A robot's elbow motor sticks out of the end of its drum. This cap closes the drum and takes the knocks. Datum: the drum's axis on its flat end face, seen from outside, x to the right, y up.

- Seat: a Ø122 circle, drawn out by tangents to a lobe of radius 20 centred at (−43, 49).
- Four M4 threads, 9 deep, at radius 55.5, at 70°, 160°, 250° and 340°.
- The motor's 38 mm square encoder end stands 16.5 mm out of the face.
- Its Ø4 lead passes at radius 59, at about 141°, just above the face.
- The cap comes off for every motor or cable change.
- Dust, oil mist and blows from carts; 600 a year.

The lead needs room in the lobe as well as over the motor, so the dome follows the seat's outline at the foot and becomes round at the top. Its sides lean about 15°, which lets pattern and core draw freely.

At 600 a year I sand-cast it in A356 over a core, with a wall that takes a knock better than thin sheet: 3.5 mm at the top, about 4.5 mm at the sides, up to 6 mm over the lobe and 3.3 mm behind the scoops. The top is 36 mm high outside and 32.5 mm inside, 16 mm clear of the encoder.

A 5 mm flange is faced to sit flat on the drum. Liquid sealant between the two, renewed whenever the cap comes off, keeps out dust and oil mist. The dome is scooped out round each screw, so a straight key reaches the heads from outside, and the wall follows the scoops inside. Spot faces leave 4.5 mm under the heads. Paint protects the outside.

CAD program (FreeCAD, mm):

```python
"""Elbow cap."""

import math

import FreeCAD as App
import Part
from FreeCAD import Vector


def polar(r, angle):
    return r * math.cos(math.radians(angle)), r * math.sin(math.radians(angle))


def circle_of(d, count, first=0):
    return [polar(d / 2, first + 360 * k / count) for k in range(count)]


CLEAR = {3: 3.4, 4: 4.5, 5: 5.5, 6: 6.6}
SINK = {3: 6, 4: 7.5, 5: 9, 6: 11}  # counterbores
BARREL_R = (61, 64, 61.5)
BARREL_LOBE = (-43, 49, 20)
ELBOW_CAP = dict(r=BARREL_R[0], lobe=BARREL_LOBE, dome=52, face=43.5, high=36, screws=55.5, first=70)
CAP_FLANGE, CAP_WALL, CAP_ROUND, SCOOP_R = 5, 3.5, 4, 5


def lobed(r, lobe, z, lobe_r=None):
    """A circle with a rounded corner drawn out to the lobe's centre; with lobe_r 0, the plain circle, in four arcs that pair with the lobed outline's four edges."""
    x, y, small = lobe[0], lobe[1], lobe[2] if lobe_r is None else lobe_r
    toward = math.degrees(math.atan2(y, x))
    spread = math.degrees(math.acos((r - small) / math.hypot(x, y))) if small else 50

    def on(radius, turn, x0=0, y0=0):
        return Vector(x0, y0, z) + Vector(*polar(radius, toward + turn), 0)

    edges = [Part.Arc(on(r, spread), on(r, 180), on(r, -spread)).toShape()]
    if small:
        a, b = on(small, -spread, x, y), on(small, spread, x, y)
        edges += [
            Part.LineSegment(on(r, -spread), a).toShape(),
            Part.Arc(a, on(small, 0, x, y), b).toShape(),
            Part.LineSegment(b, on(r, spread)).toShape(),
        ]
    else:
        edges += [
            Part.Arc(on(r, p), on(r, (p + q) / 2), on(r, q)).toShape()
            for p, q in ((-spread, -12), (-12, 12), (12, spread))
        ]
    return Part.Wire(edges)


def drilled(d, depth, sink=0, sink_depth=0):
    """A plain hole, with a counterbore if asked."""
    cutter = Part.makeCylinder(d / 2, depth, Vector(0, 0, -depth))
    if sink:
        cutter = cutter.fuse(Part.makeCylinder(sink / 2, sink_depth, Vector(0, 0, -sink_depth))).removeSplitter()
    return cutter


def holes(solid, cutter, z, spots):
    """Cuts a hole at each spot of a face, in the part being built."""
    return solid.cut([cutter.translated(Vector(x, y, z)) for x, y in spots])


def cap_dome(cap, wall):
    small = cap["lobe"][2] - (cap["r"] - cap["dome"])
    high = cap["high"] - wall
    dome = Part.makeLoft([
        lobed(cap["dome"] - wall, cap["lobe"], 0 if wall else CAP_FLANGE, small - wall),
        lobed(cap["face"] - wall, cap["lobe"], high, 0),
    ], True, True)
    rim = [e for e in dome.Edges if e.CenterOfMass.z > high - 0.01]
    return dome.makeFillet(CAP_ROUND - wall / 4, rim)


def cap_screws(cap):
    return circle_of(2 * cap["screws"], 4, cap["first"])


def cap_form(cap):
    flange = Part.makeLoft([
        lobed(cap["r"], cap["lobe"], 0),
        lobed(cap["r"] - 0.3, cap["lobe"], CAP_FLANGE, cap["lobe"][2] - 0.3),
    ], True, True)
    scoops = [
        Part.makeCone(SCOOP_R, SCOOP_R + 2, cap["high"], Vector(x, y, CAP_FLANGE))
        for x, y in cap_screws(cap)
    ]
    return flange.fuse(cap_dome(cap, 0)).removeSplitter().cut(scoops).removeSplitter()


def cap_room(cap):
    return cap_dome(cap, CAP_WALL).cut([
        Part.makeCone(SCOOP_R + CAP_WALL - 0.5, SCOOP_R + CAP_WALL + 1.5, cap["high"], Vector(x, y, -1))
        for x, y in cap_screws(cap)
    ])


cap = ELBOW_CAP

part = cap_form(cap).cut(cap_room(cap))
part = holes(part, drilled(CLEAR[4], CAP_FLANGE + 3, SINK[4], 3.5), CAP_FLANGE + 3, cap_screws(cap))

result = part.removeSplitter()
Part.show(result)
```
